Sixteen of these a year, please: the hull-side hinge for one leg of a suspension arm on a field rover. The hinge axis runs level along the hull, 28 mm out from its flat side.

The arm's eye is 32 mm across and 30 mm wide. It turns on a steel sleeve 32.2 mm long and 13.8 mm across, which an M10 bolt must clamp so that it stands still. The arm swings from 42° below level to 19° above. Two M6 screws, 11 mm above and below the axis height, hold the bracket to the hull; their button heads are 3.3 mm high.

Expect 1,000 N across the axis in any direction and 320 N along it. Sand, mud and salt water reach everything. The sleeve has to go in by hand, in the field.

The sleeve must slip in by hand and yet end up clamped, and those two wishes pull against each other. I fold a U from 3 mm S355 with a gap of 32.7 mm, 0.5 mm more than the sleeve, and chamfer its mouth. The M10 bolt then draws the ears in.

Each ear moves 0.25 mm over 25 mm. Taken as a stiff cantilever that is 3 × 210,000 × 3 × 0.25 / (2 × 25²) = 380 MPa, about yield. The ears may take a slight set at first tightening, which I accept and will test.

Working loads are milder. The 320 N along the axis gives each ear 160 × 25 / 63 = 63 MPa. The ears are 42 mm high, and rounded about the 10.2 mm bolt hole.

Two 6.6 mm holes in the base take the hull screws. Their heads clear the turning eye by about 7 mm. The laser needs no special tool, but the press brake needs a swan-neck punch: the ears are 46 mm deep inside, so at the second fold the first ear swings (46 − 32.7) / √2 = 9 mm past the middle of a straight one. The bracket is tumbled and powder-coated against the salt, with the bolt holes plugged and both faces of each ear masked 18 mm across round them. A coat of 0.1 mm would close the holes to 10.0 mm, too tight for the M10 bolt, and would creep under sleeve, bolt head and nut until the clamp is lost. The bare steel is greased at assembly.

CAD program (CadQuery, mm):

```python
"""Pivot bracket."""

import cadquery as cq

FLOOR_T = 3
TUBE = 20
LOW_Z = FLOOR_T + TUBE / 2
EAR_REACH, EAR_R, EAR_T = 28, 21, 3
LOW_PIVOT_Z = 24
PIVOT_HOLE = 10.2
BRACKET_SCREW = LOW_PIVOT_Z - LOW_Z
SLEEVE_L = 32.2
BRACKET_FORK = SLEEVE_L + 0.5
FORK_LEAD = 1.5
CLEAR = {2.9: 3.4, 3: 3.4, 4: 4.5, 4.2: 4.8, 5: 5.5, 6: 6.6, 8: 9, 10: 11}

base, half = -EAR_REACH, BRACKET_FORK / 2

fork_gap = (
    cq.Workplane("XY", origin=(base + EAR_T, 0, 0))
    .box(2 * EAR_REACH, 2 * half, 2 * EAR_R, centered=(False, True, True))
    .edges("|Z and <X")
    .fillet(EAR_T)
)
ear_profile = (
    cq.Workplane("XZ")
    .center(base, 0)
    .slot2D(2 * EAR_REACH + 2 * EAR_R, 2 * EAR_R)
    .extrude(BRACKET_FORK, both=True)
)
# lead-in
lead_in = (
    cq.Workplane("XY")
    .polyline([(EAR_R, -half - FORK_LEAD), (EAR_R, half + FORK_LEAD), (EAR_R - half - FORK_LEAD, 0)])
    .close()
    .extrude(EAR_R, both=True)
)
pivot_hole = cq.Workplane("XZ").circle(PIVOT_HOLE / 2).extrude(BRACKET_FORK, both=True)
screw_holes = (
    cq.Workplane("YZ", origin=(base, 0, 0))
    .pushPoints([(0, -BRACKET_SCREW), (0, BRACKET_SCREW)])
    .circle(CLEAR[6] / 2)
    .extrude(EAR_T)
)

bracket = (
    cq.Workplane("XY", origin=(base, 0, 0))
    .box(2 * EAR_REACH, 2 * (half + EAR_T), 2 * EAR_R, centered=(False, True, True))
    .edges("|Z and <X")
    .fillet(2 * EAR_T)
    .cut(fork_gap)
    .intersect(ear_profile)
    .cut(lead_in)
    .cut(pivot_hole)
    .cut(screw_holes)
)

result = bracket
```
